Between shoulder and elbow of an 8 kg robot, this link carries the drive side and is open to a second cheek that holds the wires. From the shoulder axis in the arm's middle plane, y to the left and z toward the elbow, the shoulder reducer ends at y = 77 in a 72 mm spigot 3 mm high with eight M8 threads on a 56 mm circle and a 6 mm dowel at x = 25.9, z = −10.7; the elbow's, at z = 445, has a 56 mm spigot, eight M6 on 42 mm and a 5 mm dowel at x = 19.4, z = 437. Their housings are 110 and 85 mm across and must be sealed against coolant, the joints' drums end at y = 50, the second cheek bolts on at y = −36 between z = 105 and 247, peak torques are 433 and 178 N m, a steel ring 4 mm thick lies under the heads of each reducer's output bolts, both reducers are filled with oil on their axes, and 3,000 are made a year.

One cheek and a bridge toward the other side make a hollow, curved piece, so it is cast in A356 in a steel mould with a sand core in tray and bridge.

The cheek runs from y = 51, 1 mm clear of the drums, to a milled seam at 84. That leaves 7 mm of metal over each reducer's face for the bolts to clamp. At the shoulder each M8 must hold 433 / 0.028 / 8 = 1.9 kN by friction; at the elbow each M6 holds 1.1 kN.

Each reducer seat is a stepped bore: first 117 or 95 mm for a lip seal on the housing, then clearance, then the spigot's fit. The boss that the core leaves round each reducer is 5 mm larger in radius than the seal's bore: 52.5 mm at the elbow and 63.5 mm at the shoulder. With 5 mm round the clearance step only, the elbow's boss would be 48.5 mm in radius; the corner of the seal's bore would lie 1 mm below the tray's floor and 1 mm inside the tray's wall, so a neck of only 1.4 mm would join floor and boss, and a sand core that sits 1 mm off in both directions could open it. At the shoulder, with 61 mm, 2.7 mm would be left. An M10 thread on each axis takes the oil plug.

The bridge has 5 mm walls and a 14 mm end, threaded right through for four M8, with two 6 mm dowels to place the second cheek. Twelve M4 threads round the rim hold a cover.

CAD program (CadQuery, mm):

```python
"""Lower arm."""

import math
import cadquery as cq


class Holes:
    """Like holes that go down from a plane."""

    def __init__(self, plane, points, d, depth, kind="drilled", through=True):
        self.plane, self.points = plane, points
        self.d, self.depth = d, depth
        self.kind, self.through = kind, through


class Seat:
    """A stepped bore that goes down from a plane: (diameter, down to depth)."""

    def __init__(self, plane, steps):
        self.plane, self.steps = plane, steps


class Dowels:
    """Pins that are pressed into a reducer's face, and place what is screwed to it."""

    def __init__(self, d, points):
        self.d, self.points = d, points


class CupUnit:
    """A cup strain wave set on its crossed roller bearing."""

    def __init__(self, od, nose, output, bolts, dowel):
        self.od, self.nose, self.output = od, nose, output
        self.bolts, self.dowel = bolts, dowel


PITCH = {3: 0.5, 4: 0.7, 5: 0.8, 6: 1, 8: 1.25, 10: 1, 14: 1}
CLEARANCE = {3: 3.4, 4: 4.5, 5: 5.5, 6: 6.6, 8: 9}


def facing(way, x=0, y=0, z=0):
    """The plane through a point that looks that way, "+y" or "-y"."""
    return cq.Plane((x, y, z), (1, 0, 0), (0, 1 if way == "+y" else -1, 0))


def polar(radius, angle):
    return radius * math.cos(math.radians(angle)), radius * math.sin(math.radians(angle))


def radial(angle, radius, y, z):
    """The plane that looks outward from a round about the y direction, centred at height z."""
    across_x, down_z = polar(1, angle)
    return cq.Plane((radius * across_x, y, z - radius * down_z), (0, 1, 0), (across_x, 0, -down_z))


def ring(circle, count, start=0):
    return [polar(circle / 2, start + 360 * k / count) for k in range(count)]


def flipped(points):
    return [(x, -y) for x, y in points]


def tapped(plane, points, m, depth, through=False):
    return Holes(plane, points, m, depth, "tapped", through)


def cleared(plane, points, m, depth):
    return Holes(plane, points, CLEARANCE[m], depth)


def reamed(plane, points, d, depth, through=False):
    return Holes(plane, points, d, depth, "reamed", through)


def zero_mark(plane):
    return Holes(plane, [(0, 0)], *ZERO_MARK, through=False)


ARM_LENGTH = 445
GAP = 1  # between links that turn on each other
STOCK = 2.5  # on the machined faces of gravity die castings
DRAFT = math.tan(math.radians(1.5))
LEAD_IN = 0.5
DOWEL_FIT = 0.02
ZERO_MARK = (2, 0.8)  # a pair of these lines up across each joint at its zero
SHOULDER_UNIT = CupUnit(od=110, nose=90, output=72, bolts=ring(56, 8), dowel=Dowels(6, [polar(28, 22.5)]))
ELBOW_UNIT = CupUnit(od=85, nose=67, output=56, bolts=ring(42, 8), dowel=Dowels(5, [polar(21, 22.5)]))
BARREL_HALF, SHOULDER_RADIUS, ELBOW_RADIUS = 50, 63, 57
OUTPUT_FACE = 77  # of the shoulder and elbow reducers, from the arm's middle
SHOULDER_SEAL, ELBOW_SEAL = 117, 95  # outside diameters of the lip seals
ARM_MARK = 20
CHEEK = ((0, 0), SHOULDER_RADIUS, (0, ARM_LENGTH), ELBOW_RADIUS, 1950, -420)
CHEEK_INSIDE, CHEEK_SEAM, CHEEK_RIM, CHEEK_SCREW_INSET, CHEEK_SCREWS = BARREL_HALF + GAP, 84, 11, 6.5, 12
CHEEK_ROWS = [(CHEEK_INSIDE, -2500, -305), (58, 11000, -350), (67, 2700, -393), (76, 2100, -413), (CHEEK_SEAM + STOCK, *CHEEK[4:])]
TRAY_ROWS = [(56.5, 11000, -350), (63, 2700, -393), (73, 2100, -413), (CHEEK_SEAM + STOCK + 2, *CHEEK[4:])]
BRIDGE_JOINT = -36
BRIDGE_END = 14
ARM_WALL = 5
BRIDGE_ROWS = [(BRIDGE_JOINT - STOCK, 143, 212, 5.2), (0, 141, 214, 4.5), (30, 137, 220, 4), (55, 128, 234, 3.6), (74, 112, 262, 3.3)]  # y, lower and upper centre, inset
BRIDGE_BOLTS, BRIDGE_DOWELS = [(-48, 136), (-11, 136), (-50, 216), (-18, 216)], [(-29, 122), (-34, 231)]
ARM_SEATS = {
    "shoulder": Seat(facing("-y", y=CHEEK_INSIDE), [(SHOULDER_SEAL, 4.5), (SHOULDER_UNIT.od + 2, 21.5), (SHOULDER_UNIT.nose + 2, 24), (SHOULDER_UNIT.output, OUTPUT_FACE - CHEEK_INSIDE)]),
    "elbow": Seat(facing("-y", 0, CHEEK_INSIDE, ARM_LENGTH), [(ELBOW_SEAL, 4.5), (ELBOW_UNIT.od + 2, 22), (ELBOW_UNIT.nose + 2, 24), (ELBOW_UNIT.output, OUTPUT_FACE - CHEEK_INSIDE)]),
}
ARM_HOLES = {
    "shoulder output": cleared(facing("+y", y=CHEEK_SEAM), SHOULDER_UNIT.bolts, 8, CHEEK_SEAM - OUTPUT_FACE),
    "elbow output": cleared(facing("+y", 0, CHEEK_SEAM, ARM_LENGTH), ELBOW_UNIT.bolts, 6, CHEEK_SEAM - OUTPUT_FACE),
    "filler plugs": tapped(facing("+y", y=CHEEK_SEAM), [(0, 0), (0, -ARM_LENGTH)], 10, CHEEK_SEAM - OUTPUT_FACE, True),
    "bridge": tapped(facing("-y", y=BRIDGE_JOINT), BRIDGE_BOLTS, 8, BRIDGE_END, True),
    "dowels": reamed(facing("-y", y=BRIDGE_JOINT), BRIDGE_DOWELS, 6 - DOWEL_FIT, 10),
    **{f"{name} dowel": reamed(facing("+y", 0, CHEEK_SEAM, z), pin.points, pin.d + DOWEL_FIT, CHEEK_SEAM - OUTPUT_FACE, True) for name, z, pin in (("shoulder", 0, SHOULDER_UNIT.dowel), ("elbow", ARM_LENGTH, ELBOW_UNIT.dowel))},
    **{f"{name} mark": zero_mark(radial(ARM_MARK, radius - 0.6, CHEEK_INSIDE + 7, z)) for name, z, radius in (("shoulder", 0, SHOULDER_RADIUS), ("elbow", ARM_LENGTH, ELBOW_RADIUS))},
}


def flank(a, ra, b, rb, radius, side):
    """The centre of the arc that touches two circles on their left (1) or right (-1); a negative radius is hollow."""
    a, b = cq.Vector(a), cq.Vector(b)
    run = (b - a).Length
    u, p, q = (b - a).normalized(), abs(radius - ra), abs(radius - rb)
    along = (p * p - q * q + run * run) / (2 * run)
    return a + u * along + cq.Vector(u.y, -u.x, 0) * (side * math.copysign(math.sqrt(p * p - along * along), radius))


def lozenge(a, ra, b, rb, left, right, inset=0):
    """Two round ends and the two arcs that join them."""
    a, b = cq.Vector(a), cq.Vector(b)
    u, sides = (b - a).normalized(), []
    for radius, side in ((left, 1), (right, -1)):
        centre = flank(a, ra, b, rb, radius, side)
        first, last = (a - centre).normalized(), (b - centre).normalized()
        sides.append([centre + way * abs(radius - inset) for way in (first, (first + last).normalized(), last)])
    l, r = sides
    arcs = (r, (r[2], b + u * (rb - inset), l[2]), l[::-1], (l[0], a - u * (ra - inset), r[0]))
    return cq.Wire.assembleEdges([cq.Edge.makeThreePointArc(*arc) for arc in arcs])


def across(y, outline):
    """An outline in x and z, set at y."""
    return outline.moved(cq.Location(facing("-y", y=y)))


def spun(points):
    """A solid of revolution about z, from (radius, height)."""
    points = [p for p, q in zip(points, points[1:] + points[:1]) if math.dist(p, q) > 1e-6]
    return cq.Workplane("XZ").polyline(points).close().revolve(360, (0, 0), (0, 1)).val()


def rod(plane, radius, low, high, draft=0):
    return spun([(0, low), (radius, low), (radius - draft * abs(high - low), high), (0, high)]).moved(cq.Location(plane))


def blended(first, second, radius):
    """Two bodies joined, with a fillet where they meet."""
    old = cq.Compound.makeCompound(first.edges().vals() + second.edges().vals())

    def is_new(edge):
        return cq.Vertex.makeVertex(*edge.positionAt(0.5).toTuple()).distance(old) > 0.01

    return first.union(second).edges().filter(is_new).fillet(radius)


def drill_size(holes):
    """Diameter and full depth of the drilled hole under a thread or a reamed seat."""
    if holes.kind == "tapped":
        return round(holes.d - PITCH[holes.d] + 0.01, 1), holes.depth + 1.75 * PITCH[holes.d]
    return (round(0.97 * holes.d if holes.d < 13 else holes.d - 0.5, 1), holes.depth + 0.6) if holes.kind == "reamed" else (holes.d, holes.depth)


def drill(body, table):
    """Cuts a table of holes in a body."""
    for holes in table.values():
        r, (pilot, deep) = holes.d / 2, drill_size(holes)
        tip = [(r, -holes.depth - 0.5), (0, -holes.depth - 0.5)] if holes.through else [(r, -holes.depth), (pilot / 2, -holes.depth), (pilot / 2, -deep), (0, -deep - 0.3 * pilot)]
        bit = spun([(0, 0.5), (r, 0.5)] + tip)
        body = body.cut(cq.Workplane(holes.plane).pushPoints(holes.points).eachpoint(lambda loc: bit.moved(loc), True))
    return body


def bore(body, *seats):
    """Cuts stepped bores, each step with its lead-in, in a body."""
    for seat in seats:
        wall, start = [], 0
        for d, end in seat.steps:
            wall += [(d / 2 + LEAD_IN, -start), (d / 2, -start - LEAD_IN), (d / 2, -end)]
            start = end
        body = body.cut(spun([(0, 1), (wall[0][0], 1), *wall, (0, -start)]).moved(cq.Location(seat.plane)))
    return body


def between(low, high):
    """All the space between two heights in y."""
    return cq.Workplane("XY").box(2000, high - low, 2000).translate((0, (low + high) / 2, 0))


def cheek(rows=CHEEK_ROWS, inset=0):
    """The lens-shaped side of the lower arm; it narrows from the seam toward the arm's middle."""
    return cq.Workplane(obj=cq.Solid.makeLoft([across(y, lozenge(*CHEEK[:4], back, front, inset + DRAFT * (CHEEK_SEAM - y))) for y, back, front in rows]))


def bridge(rows, wall=0):
    """The rounded body between the cheeks, which follows their bow."""
    def end(z):
        back, front = (c.x - math.sqrt(r * r - (z - c.y) ** 2) for r, c in ((r, flank(*CHEEK[:4], r, side)) for r, side in zip(CHEEK[4:], (1, -1))))
        return ((back + front) / 2, z), (front - back) / 2
    return cq.Workplane(obj=cq.Solid.makeLoft([across(y, lozenge(*end(low), *end(high), *CHEEK[4:], inset + wall)) for y, low, high, inset in rows]))


def cheek_screws():
    rim = lozenge(*CHEEK, CHEEK_SCREW_INSET)
    return [(round(p.x, 1), round(p.y, 1)) for p in (rim.positionAt((k + 0.1) / CHEEK_SCREWS) for k in range(CHEEK_SCREWS))]


def arm_holes():
    return {**ARM_HOLES, "cover": tapped(facing("+y", y=CHEEK_SEAM), flipped(cheek_screws()), 4, 7.5)}


def lower_arm_outside():
    part = blended(cheek(), bridge(BRIDGE_ROWS), 10)
    for seat in ARM_SEATS.values():
        part = part.cut(rod(seat.plane, seat.steps[1][0] / 2 - STOCK, 1, STOCK - seat.steps[1][1], 2 * DRAFT))
    return part


def lower_arm_core():
    part = bridge(BRIDGE_ROWS, ARM_WALL).intersect(between(BRIDGE_JOINT + BRIDGE_END, 67))
    part = part.union(cheek(TRAY_ROWS, CHEEK_RIM))
    for seat in ARM_SEATS.values():
        part = part.cut(rod(seat.plane, seat.steps[0][0] / 2 + ARM_WALL, 0, -50))  # a full wall round the seal's bore, the widest step
    return part


arm = lower_arm_outside().cut(lower_arm_core()).intersect(between(BRIDGE_JOINT, CHEEK_SEAM))
arm = bore(arm, *ARM_SEATS.values())
arm = drill(arm, arm_holes())

result = arm
```
